- Job: hold the driven end of a ball screw so that it can neither shift nor tilt.
- Datum: x from the axis's centreline, y from the base's end, z from the base's underside, mm.
- Bearings: a matched pair, 28 outside, 16 wide together, at y −7.5 to 8.5 and z 33. Only the outer rings, beyond 22.8 diameter, may be touched. They go in from the front and are held by a disc with four M4 on a 36 circle.
- Base: seat at z 7, from y 0 on; M5 at x ±13.5, y 18 and 40; 4 mm dowels at x 0, y 6 and 42.
- Loads: 1,075 N along the screw, either way; 260 N of belt pull down at y −35.
- Room: an end plate at y −10; a moving carriage whose recess is 44 wide and, at the near end of its travel, ends at y 68, or at y 60.5 with the bumpers crushed by half; a cover bridge at z 56.
- Dry indoor use; 1,000 a year.

The bore must sit true to the seat, so the block is milled from 6061-T6: seat and dowel holes first, then bore, shoulder and front face in one set-up.

An upright wall 21 thick takes both bearings. Its bore is 28 H7, with 6 mm of metal at each side. At the back a 3 mm lip, open to 23.5, stops the outer rings and stays clear of the inner ones. The front face stands 0.5 off the end plate.

The carriage passes over the housing, so it is only 40 wide, and its foot trails backward under the carriage's recess instead of spreading sideways. The foot is 11 thick and ends at y 47. Thrust toward the far end tips it about that edge: 1,075 × 26 mm shared by the four screws gives about 455 N on each front M5, which is small for an M5.

One dowel hole is round and the other a slot. The M5 heads sink below the foot's top. Anodised, with the bore masked.

The model, in OpenSCAD:

```openscad
// Fixed housing.

$fn = 96;
eps = 0.01;

PITCH = [[3, 0.5], [4, 0.7], [5, 0.8], [6, 1.0]];
CORE = [[3, 2.5], [4, 3.3], [5, 4.2], [6, 5.0]];
CLEAR = [[3, 3.4], [4, 4.5], [5, 5.5], [6, 6.6]];
SINK = [[3, 6], [4, 8], [5, 10], [6, 11]];
LEAD_IN = 0.5;
DOWEL_SLIP = 4.02;
DOWEL_DEEP = 6;
DOWEL_SLOT = 1;  // the second dowel of a pair sits in a slot, so their distance needn't match
AXIS_Z = 33;
PLATE_T = 18;
PLATE_WALL = 8;
BACK_Y = PLATE_WALL - PLATE_T;
PAIR_D = 28;
PAIR_W = 8;
PAIR_Y = -7.5;
HOUSING_FRONT = BACK_Y + 0.5;  // clear of the end plate
SHOULDER_Y = PAIR_Y + 2 * PAIR_W;
HOUSING_X = 20;
HOUSING_TOP = 52;
HOUSING_Y = 11.5;
HOUSING_SEAT_Z = 7;
ABUTMENT_D = 23.5;
FOOT_Y = 47;
FOOT_Z = 18;
FOOT_SINK = 5.5;
FOOT_SCREWS = [for (y = [18, 40], x = [-13.5, 13.5]) [x, y]];
FOOT_DOWELS = [[0, 6], [0, 42]];
RETAINER_PCD = 36;
RETAINER_THREAD = 9;

function on_circle(diameter, count = 4, start = 45) =
    [for (k = [0 : count - 1]) let (a = start + 360 * k / count)
        diameter / 2 * [cos(a), sin(a)]];

RETAINER_SCREWS = [for (p = on_circle(RETAINER_PCD)) [p[0], AXIS_Z + p[1]]];

function drill_depth(size, thread) = thread + 3 * lookup(size, PITCH);

module drill(d, depth) {
    translate([0, 0, -depth])
        cylinder(h = depth + eps, d = d);
}

// Blind tapped hole: the thread at its major diameter, and the core hole beyond it.
module tap(size, thread) {
    drill(size, thread);
    drill(lookup(size, CORE), drill_depth(size, thread));
}

module lead_in(d, size = LEAD_IN) {
    translate([0, 0, -size])
        cylinder(h = size + eps, r1 = d / 2, r2 = d / 2 + size + eps);
}

// The slot for the second dowel of a pair, along y.
module dowel_slot() {
    hull()
        for (y = [-1, 1] * DOWEL_SLOT / 2)
            translate([0, y, 0])
                children();
}

// A reamed hole and a slot for a pair of dowels, both with a lead-in.
module dowel_seats(places, z) {
    from_below([places[0]], z) {
        drill(DOWEL_SLIP, DOWEL_DEEP);
        lead_in(DOWEL_SLIP);
    }
    from_below([places[1]], z) {
        dowel_slot() drill(DOWEL_SLIP, DOWEL_DEEP);
        dowel_slot() lead_in(DOWEL_SLIP);
    }
}

module from_above(points, z) {
    for (p = points)
        translate([p[0], p[1], z])
            children();
}

module from_below(points, z) {
    for (p = points)
        translate([p[0], p[1], z])
            rotate([180, 0, 0])
                children();
}

module from_near(points, y) {
    for (p = points)
        translate([p[0], y, p[1]])
            rotate([90, 0, 0])
                children();
}

module housing() {
    difference() {
        rotate([90, 0, 90])
            linear_extrude(height = 2 * HOUSING_X, center = true)
                polygon([
                    [HOUSING_FRONT, HOUSING_SEAT_Z],
                    [FOOT_Y, HOUSING_SEAT_Z],
                    [FOOT_Y, FOOT_Z],
                    [HOUSING_Y, FOOT_Z],
                    [HOUSING_Y, HOUSING_TOP],
                    [HOUSING_FRONT, HOUSING_TOP]
                ]);
        from_near([[0, AXIS_Z]], HOUSING_FRONT) {
            drill(PAIR_D, SHOULDER_Y - HOUSING_FRONT);  // H7 for the 7001 pair
            drill(ABUTMENT_D, HOUSING_Y - HOUSING_FRONT + eps);
            lead_in(PAIR_D);
        }
        from_near(RETAINER_SCREWS, HOUSING_FRONT)
            tap(4, RETAINER_THREAD);
        from_above(FOOT_SCREWS, FOOT_Z) {
            drill(lookup(5, CLEAR), FOOT_Z);
            drill(lookup(5, SINK), FOOT_SINK);
        }
        dowel_seats(FOOT_DOWELS, HOUSING_SEAT_Z);
    }
}

housing();
```
